I need the rotating top of a drone's lift motor, the piece that ties propeller, shaft and magnets together. Heights count up from the top face of the upper bearing's inner ring, which is 15.8 mm across and supports your part.

The shaft's seat is 12.04 mm, for a press fit; above it a 15 mm collar fills heights 7.8 to 9.8. The steel magnet ring, 86 mm outside and 82 mm inside, ends at height 4 and is glued on. Fixed coils reach height 0.5 between radii 25 and 35.5.

The propeller's hub, 34 mm wide, seats at height 10 on four M3 screws on a 23 mm circle, reaching 7.6 mm down. It pulls with 110 N, or pushes as hard on the half of the motors that hang upside down, and takes 4 N m, at up to 4,500 rpm. The coils need cooling air. Make it for 1,600 motors a year.

Everything here must run true to the shaft, so the part is turned, from 6061-T6, which is light and doesn't disturb the magnets' field.

The bore is 12.00 mm, a 0.04 mm press on the shaft. A recess 15.5 mm wide and 2.2 mm deep takes the collar, which then bears the propeller's pull and stays 0.2 mm below its seat. Underneath, a 15.4 mm boss touches only the bearing's inner ring, which takes the push.

The web starts at height 1.5, which clears the coils by 1 mm, and is 5.5 mm thick. A spigot of 81.96 mm centres the magnet ring for gluing. The middle rises to height 10 as a 34 mm seat. Its four M3 threads each take 4,000 / (4 x 11.5) = 87 N, and the screws stop 0.9 mm short of the underside.

Eight 12 mm vents let the air out, and 2 mm deep slots lead it to the rim, where rotation flings it off.

The model, in build123d:

```python
"""Motor bell."""

import math
from build123d import *

BASE_PCD = 38
BEARING_6901 = (12, 24, 6)  # clearance C3, as both rings are tight: journal k5, seat N7
BELL_D, BELL_Z, BELL_TOP, BELL_HUB, YOKE_BORE = 86, 56, 66, 34, 82
BELL_VENT_R, BELL_VENT_D, BELL_VENTS = 28, 12, 8
BELL_WEB, BELL_SLOT_DEPTH = 7, 2  # slots from the vents to the rim fling the cooling air out
COLLAR_D = 15
COLLAR_H = 2
PROP_PCD = 23
SHROUD_TAB_R = 129
SPINDLE_PCD = 36
DOWN = (Align.CENTER, Align.CENTER, Align.MAX)


def swung(x, y, degrees):
    c, s = math.cos(math.radians(degrees)), math.sin(math.radians(degrees))
    return x * c - y * s, x * s + y * c


def ring(radius, count, start=0):
    return [swung(radius, 0, start + 360 * k / count) for k in range(count)]


def outline(points, plane=Plane.XY):
    """A face through corners (u, v) or (u, v, radius)."""
    if sum(a[0] * b[1] - a[1] * b[0] for a, b in zip(points, points[1:] + points[:1])) < 0:
        points = points[::-1]
    corners = []
    for before, here, after in zip(points[-1:] + points[:-1], points, points[1:] + points[:1]):
        p = Vector(here[:2])
        a, b = (Vector(before[:2]) - p).normalized(), (Vector(after[:2]) - p).normalized()
        radius, half = here[2] if len(here) > 2 else 0, math.radians(a.get_angle(b)) / 2
        reach = radius / math.tan(half)
        corners.append((p + a * reach, p + (a + b).normalized() * (radius / math.sin(half) - radius), p + b * reach) if radius else (p,))
    edges = []
    for corner, following in zip(corners, corners[1:] + corners[:1]):
        if len(corner) == 3:
            edges.append(Edge.make_three_point_arc(*corner))
        if (following[0] - corner[-1]).length > 1e-6:
            edges.append(Edge.make_line(corner[-1], following[0]))
    return plane * Face(Wire(edges))


def turned(profile, mode=Mode.ADD):
    """Revolves (radius, z) corners about z."""
    revolve(outline(profile, Plane.XZ), Axis.Z, mode=mode)


def holes(points, d, depth, plane=Plane.XY):
    """Holes that go into the work behind the plane."""
    with Locations(*[plane.location * Pos(*p) for p in points]):
        Cylinder(d / 2, depth, align=DOWN, mode=Mode.SUBTRACT)


def level(z):
    return Plane.XY.offset(z)


BASE_SCREWS, PROP_SCREWS, SPINDLE_SCREWS, SHROUD_TABS = (ring(r, 4, 45) for r in (BASE_PCD / 2, PROP_PCD / 2, SPINDLE_PCD / 2, SHROUD_TAB_R))
BELL_H = BELL_TOP - BELL_Z
BELL_UNDER = [(7.7, 0), (7.7, 1.5), (YOKE_BORE / 2 - 0.42, 1.5), (YOKE_BORE / 2 - 0.02, 1.9), (YOKE_BORE / 2 - 0.02, 4), (BELL_D / 2, 4)]
BELL_OVER = [(BELL_D / 2, BELL_WEB - 1), (BELL_D / 2 - 1, BELL_WEB), (BELL_HUB / 2, BELL_WEB), (BELL_HUB / 2, BELL_H)]

r = BEARING_6901[0] / 2
with BuildPart() as bell:
    turned([(r, 0)] + BELL_UNDER + BELL_OVER + [(r, BELL_H)])
    holes([(0, 0)], COLLAR_D + 0.5, COLLAR_H + 0.2, level(BELL_H))
    holes(PROP_SCREWS, 3, BELL_H, level(BELL_H))
    holes(ring(BELL_VENT_R, BELL_VENTS), BELL_VENT_D, BELL_H, level(BELL_H))
    with BuildSketch(level(BELL_WEB)):
        with PolarLocations(BELL_D / 2, BELL_VENTS):
            SlotCenterToCenter(BELL_D - 2 * BELL_VENT_R, BELL_VENT_D)
    extrude(amount=-BELL_SLOT_DEPTH, mode=Mode.SUBTRACT)

result = bell.part
```
